- Closes a robotic mower's electronics tub and carries its outer body. Hosed, some sun, 0 to 45 °C. 12,000 a year.
- Datum: tub rim z=0, midline x=0, drive axle y=0, nose −y; mm.
- Rim: tub wall's outer face x±156, y−497 to 132, corners R44. Just outside it, a 4.5 sponge cord in a 3-deep groove pushes up with 0.8 kN.
- Tub takes 3.9 thread-forming screws at ±85/−509, ±168/(−395,−285,−175,−68,68), ±60/144; 5 mm pegs at ±168/−230. The tub is another plastic and shrinks differently.
- Body posts: plates centred ±127/−443/40.5 and ±159/−15/67.5, two screws each, 22 inboard, 22 apart; 60 N pull per post.
- On top: camera housing, screws ±75/(−460,−376), foot at z26 over a foam seal; control panel, screws ±49/(−45,30), z120; rear light, its 64 × 14 lens glued on at 0/60, z120, and lit from below. The camera's leads come down at 0/−420.
- Underneath: satellite antenna 0/−286/78, three screws on radius 42; key-sensor board, screws ±30/(−92,44), z107; gears at 0/−172 and 0/−147, top z92, to be kept on their shafts; two caster-sensor boards, screws ±121/−460 and ±137/−460, z9.5; leads along y at z14, 2.5 thick at x±112 and 3 thick at x−102, to be held.

The antenna looks up through this part, so it has to be plastic. I mould it in ASA, which stands sun, with 2.5 mm walls and 3° of draft.

The contents set the shape: a tray at 24 mm, shoulders at 57, a roof at 102 over antenna and gears, and a plinth at 120 for the control panel. The steps also stiffen it.

The cord's 0.8 kN over 14 screws is 57 N each, so the flange is 4 mm thick and reaches 7.2 mm beyond the wall's outer face, with webs out to the screws. Tub and lid shrink differently. One peg therefore gets a round 5.2 mm hole and the other a slot 6.8 mm long, and the screws get 4.8 mm holes, 0.45 mm free all round.

Bosses on tray and shoulders carry the post plates. The screws for camera housing and control panel end in blind bosses, so they open no leak. Two bosses end 1 mm above the gears and keep them on their shafts.

CAD program (CadQuery, mm):

```python
"""Lid. z = 0 is the ground, 168 below the tub's rim."""

import math
import cadquery as cq

SKIN = 3  # wall of the outer body
FRONT_FITTING, REAR_FITTING = (127, -443, 264), (159, -15, 291)  # seats of the screws that hold the outer body to its posts
BOSS = 8
PILOT = 3.1
SMALL_BOSS = 6.2
SMALL_PILOT = 2.3
WALL = 2.5  # lid and small mouldings
COVE = 1.25
ROOT = 0.8
BOARD = 1.6
FOAM_SQUEEZED = 2
TUB_HALF = 156
TUB_FRONT = -497
TUB_REAR = 132
TUB_CORNER = 44
RIM = 168
FLANGE = 7.2
LID_FLANGE = 4
LID_SCREWS = [(85, -509), (168, -395), (168, -285), (168, -175), (168, -68), (168, 68), (60, 144)]
LID_PEG, LID_PEG_D, LID_CLEAR = (168, -230), 5, 4.8  # two pegs find the lid; its screws' holes allow for the shrinkage of two plastics
DECK, SHOULDER, ROOF, PLINTH = 192, 225, 270, 288  # levels of the lid
POST_LENGTH = 50
POST_PLATE = 2.5
POST_ARM = 22
POST_PITCH = 22
LID_FORKS = [(x, y, 182, d) for x, d in ((112, 2.5), (-112, 2.5), (-102, 3)) for y in (-390, -290, -190)]
MODULE = 1
LIFT_Y = -172
PINION = 20
LIFT_GEAR = 30
LIFT_GEARS_Z = 253
LIFT_GEARS_WIDTH = 7
LIFT_MOTOR_Y = LIFT_Y + MODULE * (PINION + LIFT_GEAR) / 2
HOUSING_SCREWS = [(75, -460), (75, -376)]
CONSOLE_SCREWS = [(49, -45), (49, 30)]
REAR_LIGHT_Y = 60
KEY_HOLES = [(x, y) for x in (-30, 30) for y in (-70, 66)]
KEY_AT = (0, -22, 275)
HALL_HOLES = [(-12, 0), (4, 0)]
HALL_AT = (133, -460, 177.5)
ANTENNA_AT, ANTENNA_BOLTS = (0, -286, 246), 42


def tan(degrees):
    return math.tan(math.radians(degrees))


def polar(radius, degrees):
    return radius * math.cos(math.radians(degrees)), radius * math.sin(math.radians(degrees))


def circle_of(radius, count, first=0):
    return [polar(radius, first + 360 * k / count) for k in range(count)]


def pairs(spots):
    """Each place on the left side, and its twin on the right."""
    return [(side * x, *rest) for x, *rest in spots for side in (1, -1)]


def centred(length, width, radius=0, at=(0, 0)):
    return at[0] - length / 2, at[0] + length / 2, at[1] - width / 2, at[1] + width / 2, radius


def prism(oblong, z0, z1, draft, grow=0):
    """A block that has its rounded outline (x0, x1, y0, y1, radius) at z0, moved outward by grow, and narrows toward z1."""
    x0, x1, y0, y1, radius = oblong

    def section(z, grow):
        sketch = cq.Sketch().rect(x1 - x0 + 2 * grow, y1 - y0 + 2 * grow)
        if radius:
            sketch = sketch.vertices().fillet(radius + grow)
        return sketch.moved(cq.Location(((x0 + x1) / 2, (y0 + y1) / 2, z)))

    top = section(z1, grow - abs(z1 - z0) * tan(draft))
    return cq.Workplane("XY").placeSketch(section(z0, grow), top).loft(ruled=True)


def peg(x, y, z0, z1, d, draft=0):
    """A round boss, pin or hole of diameter d at z0 that narrows toward z1."""
    profile = [(0, z0), (d / 2, z0), (d / 2 - abs(z1 - z0) * tan(draft), z1), (0, z1)]
    return cq.Workplane("XZ", origin=(x, y, 0)).polyline(profile).close().revolve(360, (0, 0, 0), (0, 1, 0))


def boss(x, y, face, root, d=BOSS):
    """A screw boss, from its face to its root."""
    return peg(x, y, face, root, d, -0.6)


def pilot(x, y, face, end, d=PILOT):
    return peg(x, y, face, end, d, 0.6)


def footed(plane, x, y, root, tip, foot, top):
    """Half the section of a boss or rib, from its width at the root to that at the tip. Its root is rounded into the floor."""
    way = math.copysign(1, tip - root)
    floor, toe = root - way * 0.03 * ROOT, foot + 2.1 * ROOT
    reach = ROOT * tan((90 - 0.6) / 2)
    return (
        cq.Workplane(plane, origin=(x, y, 0))
        .moveTo(0, tip)
        .lineTo(top, tip)
        .lineTo(foot - reach * tan(0.6), floor + way * reach)
        .tangentArcPoint((foot + reach, floor), relative=False)
        .lineTo(toe, floor)
        .lineTo(toe, root - way * 0.5)
        .lineTo(0, root - way * 0.5)
        .close()
    )


def rooted_boss(x, y, face, root, d=BOSS):
    """A boss on a flat floor at root."""
    section = footed("XZ", x, y, root, face, d / 2 + abs(face - root) * tan(0.6), d / 2)
    return section.revolve(360, (0, 0, 0), (0, 1, 0))


def group(tools):
    """Many bodies on one stack."""
    return cq.Workplane("XY").newObject([shape for tool in tools for shape in tool.vals()])


def inner_edges(faces):
    """The edges along which something stands on flat faces."""
    return [edge for face in faces.vals() for wire in face.innerWires() for edge in wire.Edges()]


TUB = (-TUB_HALF, TUB_HALF, TUB_FRONT, TUB_REAR, TUB_CORNER)
POST_SEATS = [(x, y, z - SKIN - POST_LENGTH - POST_PLATE) for x, y, z in (FRONT_FITTING, REAR_FITTING)]
POST_SCREWS = [(x - POST_ARM, y + k * POST_PITCH / 2, z) for x, y, z in POST_SEATS for k in (-1, 1)]


def placed(holes, at):
    return [(at[0] + x, at[1] + y) for x, y in holes]


def rim_ears(z0, z1, draft):
    """The webs that carry the lid's screws and pegs outside the seal."""
    return [prism(centred(13, 18, 5, (x, y + math.copysign(3, -y))) if x < TUB_HALF else centred(18, 13, 5, (x - 3, y)), z0, z1, draft) for x, y in [*LID_SCREWS, LID_PEG]]


def cable_fork(x, y, z, d, root):
    """A slotted rib across a lead that runs along y; the lead is pushed in, and is a little wider than the slot."""
    way = math.copysign(1, z - root)
    tip, half = z + way * (d / 2 + 2), d / 2 + 3
    thickness = 2
    section = footed("YZ", x, y, root, tip, thickness / 2, thickness / 2 - abs(tip - root) * tan(0.6))
    rib = section.extrude(half, both=True).mirror("XZ", (x, y, 0), union=True)
    ends = prism(centred(2 * half, thickness + 6 * ROOT, 0, (x, y)), root - way, tip + way, 0.6)
    slot = prism(centred(d - 0.1, 4, 0, (x, y)), z - way * d / 2, tip, -0.6)
    return rib.intersect(ends).cut(slot)


def lid_body(wall):
    """Tray, rear shoulders, dome and plinth of the lid, or the room under them."""
    steps = [(TUB, DECK, 3), ((-149, 149, -112, 125, 40), SHOULDER, 3), ((-92, 92, -350, 108, 30), ROOF, 3), ((-64, 64, -128, 82, 16), PLINTH, 3)]
    feet = [RIM, DECK - 4, DECK - 4, ROOF - 4]
    tray, *rest = [
        prism(corners, foot, top - wall, draft, -wall).faces(">Z").edges().fillet(WALL + COVE - wall)
        for (corners, top, draft), foot in zip(steps, feet)
    ]
    body = tray.union(group(rest))
    # the dome cuts through the front of the shoulders
    dome_on_shoulders = body.edges(cq.selectors.BoxSelector((-93, -113, DECK), (93, 110, SHOULDER + 1))).vals()
    return body.newObject(inner_edges(body.faces("|Z")) + dome_on_shoulders).fillet(COVE + wall)


antenna = placed(circle_of(ANTENNA_BOLTS, 3, -90), ANTENNA_AT)
hanging = [(x, y, KEY_AT[2] + BOARD, PLINTH - WALL) for x, y in placed(KEY_HOLES, KEY_AT)] + [(x, y, ANTENNA_AT[2] + BOARD, ROOF - WALL) for x, y in antenna]
hanging += [(x, y, HALL_AT[2] + BOARD, DECK - WALL) for x, y in pairs(placed(HALL_HOLES, HALL_AT))]
hanging += [(0, y, LIFT_GEARS_Z + LIFT_GEARS_WIDTH + 1, ROOF - WALL) for y in (LIFT_Y, LIFT_MOTOR_Y)]  # these keep the lift's gears on their shafts
standing = [(x, y, z, DECK if z < SHOULDER else SHOULDER) for x, y, z in pairs(POST_SCREWS)]
blind = [(x, y, DECK + FOAM_SQUEEZED, DECK - 11.5) for x, y in pairs(HOUSING_SCREWS)] + [(x, y, PLINTH, PLINTH - 13.5) for x, y in pairs(CONSOLE_SCREWS)]

lid = lid_body(0).union(prism(TUB, RIM, RIM + LID_FLANGE, 2, FLANGE))
flange_top = lid.faces("|Z").filter(lambda face: abs(face.Center().z - RIM - LID_FLANGE) < 0.1)
lid = lid.newObject(inner_edges(flange_top)).fillet(COVE)
ears = rim_ears(RIM, RIM + LID_FLANGE, 2)
lid = lid.union(group(ears + [ear.mirror("YZ") for ear in ears]))
lid = lid.cut(lid_body(WALL))

bosses = [rooted_boss(x, y, z, root, SMALL_BOSS) for x, y, z, root in hanging] + [rooted_boss(x, y, z, root) for x, y, z, root in standing]
lid = lid.union(group(bosses))
bosses = [rooted_boss(x, y, end, (DECK if top < PLINTH else PLINTH) - WALL, 7.3) for x, y, top, end in blind]
bosses += [boss(x, y, top, DECK, 7.4) for x, y, top, _ in blind if top < PLINTH]
lid = lid.union(group(bosses))

holes = [pilot(x, y, z, root, SMALL_PILOT) for x, y, z, root in hanging] + [pilot(x, y, z, root - 0.8) for x, y, z, root in standing]
holes += [pilot(x, y, top, end + 2) for x, y, top, end in blind]
holes += [peg(x, y, RIM, RIM + LID_FLANGE, LID_CLEAR, -1) for x, y in pairs(LID_SCREWS)]
hole, slot = pairs([LID_PEG])
holes += [peg(*hole, RIM, RIM + LID_FLANGE, LID_PEG_D + 0.2, -1), prism(centred(LID_PEG_D + 1.8, LID_PEG_D + 0.2, 2.5, slot), RIM, RIM + LID_FLANGE, -1)]
lid = lid.cut(group(holes))

lid = lid.union(group([cable_fork(*fork, DECK - WALL) for fork in LID_FORKS]))
lid = lid.cut(prism(centred(64, 40, 8, (0, -420)), DECK - WALL, DECK, -3))  # camera leads
lid = lid.cut(prism(centred(56, 6, 2, (0, REAR_LIGHT_Y)), PLINTH - WALL, PLINTH, -3))  # rear light

result = lid
```
